Each drive in a powered hand brace needs a frame between gearmotor and splint. Origin: where the screw's axis meets the gearhead's face; the motor is ahead (+x), the screw 51 mm behind. The gearhead has a 6.2 mm pilot, 2 long, and M1.6 holes at y = ±4.9; its 6 mm square nut must pass through at assembly. A 20 mm long carriage travels 31 mm behind the motor, filling the space above z = -3.2 and beyond y = -6.4. It runs on a rail, 3 by 58 mm, at z = 5.6. A reed switch, 2.5 by 7, faces its rear at y = -4.1, z = 4.9. The splint's bed is at z = -5.3, from y = -8.5 to 3.7, with M2 bushings at x = -52 and -10, y = -4.4, and a thrust shoulder at x = -59.3. Under the bed's edge on the web's side, the next drive's carriage comes as near as y = -8.2, z = -5.4. Thrust: 147 N, 167 N peak, both ways. 600 a year.

Two walls have to stay in line under 167 N while a carriage fills nearly all the room between them. What is left is a floor 1.8 mm thick and a web of 1.5 mm along one side. At the screw holes, 27 mm² carry the rated thrust back to the shoulder at 5.5 MPa on average, and the glued rail ties the walls together above. I sinter the frame in PA12, flat on its floor.

The length of 59.2 mm is 4.2 for the motor's wall, 31 of travel, 20 of carriage and 4 for the rear wall. A square hole of 6.3 mm lets the nut through and still centres the round pilot. The face screws' heads are sunk in a slot so that the carriage can come right up. A 3.4 mm hole in the rear wall lets a key reach the screw beside the web. Countersunk M2 screws take the pull, clear of the carriage.

The part in build123d (millimetres):

```python
"""Drive frame."""

from functools import cache
from build123d import *

GLUE_GAP = 0.1
ROD_BORE = 2.4
TRAVEL = 27
TAKE_UP = 4
MOTOR_D = 13
PILOT_D = 6.2
FACE_HOLE = 4.9
MOTOR_WALL, FACE_GRIP, REAR_WALL, REAR_WALL_SIDE, CARRIAGE_L = 4.2, 2.5, 4, 3, 20
STROKE = TRAVEL + TAKE_UP
HOME_X = -MOTOR_WALL - STROKE - CARRIAGE_L
FRAME_L = REAR_WALL - HOME_X
FRAME_SOLE, FRAME_FLOOR, FRAME_TOP, FRAME_BACK, FRAME_WEB, FRAME_EDGE, WEB_TOP = -5.3, -3.5, 8.1, -8.2, 1.5, 3.4, 4.4
FRAME_HEEL = 1  # a chamfer under the web, where the next drive's carriage passes
RAIL_D = 3
RAIL_L = 58
RAIL_Z = 5.6
SENSOR = (2.5, 7)
SENSOR_AT = (-4.1, 4.9)
FRAME_SCREWS, SINK_HOLE, SINK_D, LEAD_IN = [(-52, -4.4), (-10, -4.4)], 2.2, 4.6, 0.3  # these and the face screws go in with thread locker
DRIVE_CORNER = 3
KEY_HOLE = 3.4
UP, DOWN = (Align.CENTER, Align.CENTER, Align.MIN), (Align.CENTER, Align.CENTER, Align.MAX)
ALONG_X = Rot(0, 90, 0)


def point(place, x=0, y=0, z=0):
    return (place * Pos(x, y, z)).position


def way(place, x=0, y=0, z=0):
    return (point(place, x, y, z) - place.position).normalized()


def rod_bore(line, start, end, d=ROD_BORE):
    """A round bar along the x of a place, to be cut out as a hole."""
    return Solid.make_cylinder(d / 2, end - start, Plane(point(line, start), z_dir=way(line, 1)))


@cache
def make_drive_frame():
    """A floor and a web between the motor's wall and the rear wall, which hold the rail."""
    with BuildPart() as frame:
        with Locations((-FRAME_L, FRAME_BACK, FRAME_SOLE)):
            Box(FRAME_L, FRAME_EDGE - FRAME_BACK, FRAME_FLOOR - FRAME_SOLE, align=Align.MIN)
            Box(FRAME_L, FRAME_WEB, WEB_TOP - FRAME_SOLE, align=Align.MIN)
        for x, thickness, side in ((-FRAME_L, REAR_WALL, REAR_WALL_SIDE), (-MOTOR_WALL, MOTOR_WALL, MOTOR_D / 2)):
            with BuildSketch(Plane.YZ.offset(x)) as wall:
                with Locations((FRAME_BACK, FRAME_SOLE)):
                    Rectangle(side - FRAME_BACK, FRAME_TOP - FRAME_SOLE, align=Align.MIN)
                chamfer(wall.vertices().group_by(Axis.Y)[-1].sort_by(Axis.X)[0], DRIVE_CORNER + 0.5)
                fillet(wall.vertices().group_by(Axis.Y)[-1].sort_by(Axis.X)[-1], DRIVE_CORNER - 1)
            extrude(amount=thickness)
        chamfer(frame.edges().filter_by(Axis.X).group_by(Axis.Z)[0].sort_by(Axis.Y)[0], FRAME_HEEL)
        # the nut passes the motor's wall, whose square hole centres the gearhead's pilot
        with Locations((-MOTOR_WALL, 0, 0)):
            Box(MOTOR_WALL, PILOT_D + 0.1, PILOT_D + 0.1, align=(Align.MIN, Align.CENTER, Align.CENTER), mode=Mode.SUBTRACT)
            Box(MOTOR_WALL - FACE_GRIP, MOTOR_D + 0.2, 3.4, align=(Align.MIN, Align.CENTER, Align.CENTER), mode=Mode.SUBTRACT)
        add([*(rod_bore(Pos(0, side * FACE_HOLE, 0), -MOTOR_WALL, 0, 1.8) for side in (-1, 1)), rod_bore(Pos(0, -FACE_HOLE, 0), -FRAME_L, HOME_X, KEY_HOLE),
             rod_bore(Pos(0, 0, RAIL_Z), -FRAME_L, RAIL_L - FRAME_L, RAIL_D + GLUE_GAP), rod_bore(Pos(0, *SENSOR_AT), -FRAME_L, HOME_X, SENSOR[0] + GLUE_GAP)], mode=Mode.SUBTRACT)
        with Locations(Pos(-FRAME_L, 0, RAIL_Z) * ALONG_X):
            Cone(RAIL_D / 2 + LEAD_IN, RAIL_D / 2, LEAD_IN, align=UP, mode=Mode.SUBTRACT)
        with Locations(*((x, y, FRAME_FLOOR) for x, y in FRAME_SCREWS)):
            Cone(SINK_HOLE / 2, SINK_D / 2, (SINK_D - SINK_HOLE) / 2, align=DOWN, mode=Mode.SUBTRACT)
            Cylinder(SINK_HOLE / 2, FRAME_FLOOR - FRAME_SOLE, align=DOWN, mode=Mode.SUBTRACT)
    return frame.part


result = make_drive_frame()
```
